Cables run through the middle of a robot joint whose gears spin around them. Design the fixed lining that keeps the two apart and holds the grease in. Two per arm, 24 a year.

Datum is the inner face of the gear case's rear wall. The wall is 15 mm thick, aluminium, with a 55 mm hole. From 2 mm above the face a gear with a 61 mm bore turns, and above it a reducer with a 57 mm bore, at up to 1,140 rpm. The joint's output ends 81 mm above the face. It carries a 55 × 68 × 8 lip seal whose lip runs 71 mm above the face, at up to 35 rpm.

A 24 mm cable bundle passes through and twists. Rubber bushes will line both mouths and take 2.5 mm of the radius.

The seal fixes the outside at 55 mm, and the cables want all the room inside. A 2 mm wall leaves a 51 mm bore, or 46 mm inside the bushes, nearly twice the bundle.

The lower 15 mm is pressed into the wall with 0.08 mm of interference, which holds the tube and closes the grease room there. A collar 59 mm across stops it at the right depth. It is 1.5 mm thick and ends below the gear.

The tube ends 80 mm up, 1 mm below the output's face and 9 mm past the seal's lip. It clears the spinning reducer by 1 mm all round. The upper end is chamfered by 0.7 mm, which brings it down to 53.6 mm. That is too little for the lip to slide on unhurt: a 55 mm seal wants a lead-in from about 51 mm, and that would use up the whole 2 mm wall. So I have the seal fitted over a greased, thin mounting sleeve, which covers the tube's edge and the 5 mm below it, and above the edge tapers from just over 55 mm to 51 mm. The lip slides off it onto the full 55 mm, 4 mm short of its place. The sleeve is a tool, and is drawn off upward before the rubber bush goes in.

I turn it from 6061-T6 tube. Bare aluminium would wear under the lip, so it is hard anodised. At 35 rpm the lip slides at only 0.1 m/s.

The model, in build123d:

```python
"""Large cable tube."""

import math
from dataclasses import dataclass
from build123d import *

@dataclass(frozen=True)
class Reducer:
    """A hollow reducer with its own output bearing. z = 0 is its flange's seat, and the output looks up."""
    name: str
    sold_as: str
    ratio: float
    grams: tuple  # housing with bearings, output, input
    od: float
    flange: float
    bolts: tuple  # count, circle, thread
    body: float
    depth: float
    out_z: float
    out_d: float
    out_bolts: tuple
    in_z: float
    in_d: float
    in_bolts: tuple
    bore: float
    seal: tuple = ()  # of the cable tube, in the output: bore, outside, width

    top = property(lambda r: r.out_z - PILOT - 3)  # of the housing


BIG_RV = Reducer("Large cycloidal", "cycloidal reducer, hollow, size 50C, 32.54 to 1, 490 N m at a mean 15 rpm, 554 at 10 rpm", 32.54, (6200, 7980, 420), 222, 22, (8, 207, 8), 190, 16, 48, 160, (6, 130, 12), 20, 84, (4, 73, 5), 57, (55, 68, 8))
SMALL_RV = Reducer("Small cycloidal", "cycloidal reducer, hollow, size 27C, 36.57 to 1, 265 N m", 36.57, (3600, 4560, 340), 181, 18, (8, 169, 6), 156, 16, 42, 124, (6, 98, 10), 20, 70, (4, 59, 5), 43, (40, 52, 7))
PILOT = 3
PRESS = 0.08
CASE_T = 48
CASE_ROOM = 33


def outline(points):
    """A face within corners (x, y), or (x, y, radius) where they are rounded."""
    spots, edges, ends = [Vector(*p[:2]) for p in points], [], []
    for k, p in enumerate(points):
        here = spots[k]
        a, b = (spots[k - 1] - here).normalized(), (spots[(k + 1) % len(spots)] - here).normalized()
        half, r = math.radians(a.get_angle(b)) / 2, p[2] if len(p) > 2 else 0
        ends.append((here + a * (r / math.tan(half)), here + b * (r / math.tan(half))))
        edges.append([Edge.make_three_point_arc(ends[k][0], here + (a + b).normalized() * (r / math.sin(half) - r), ends[k][1])] if r else [])
    return Face(Wire([e for k, arc in enumerate(edges) for e in (*arc, Edge.make_line(ends[k][1], ends[(k + 1) % len(ends)][0]))]))


def chamfered(profile):
    """Corners (diameter, z) or (diameter, z, chamfer) of a turned piece, as points (radius, z)."""
    spots, points = [Vector(p[0] / 2, p[1]) for p in profile], []
    for k, p in enumerate(profile):
        sides = (spots[k - 1], spots[(k + 1) % len(spots)])
        points += [spots[k] + (s - spots[k]).normalized() * p[2] for s in sides] if len(p) > 2 else [spots[k]]
    return [(round(p.X, 4), round(p.Y, 4)) for p in points]


def tube_profile(d, foot, length):
    """A cable tube: its foot is pressed into the wall below z = 0, and a lip seal runs on its far end, fitted over a tapered mounting sleeve."""
    return [(d - 4, -foot, 1), (d + PRESS, -foot, 0.5), (d + PRESS, 0), (d + 4, 0), (d + 4, 1.5), (d, 1.5), (d, length, 0.7), (d - 4, length, 1)]


LARGE_TUBE, SMALL_TUBE = (tube_profile(r.seal[0], CASE_T - CASE_ROOM, CASE_ROOM + r.out_z - 1) for r in (BIG_RV, SMALL_RV))
profile = LARGE_TUBE

with BuildPart() as piece:
    with BuildSketch(Plane.XZ):
        add(outline(chamfered(profile)))
    revolve(axis=Axis.Z)

result = piece.part
```
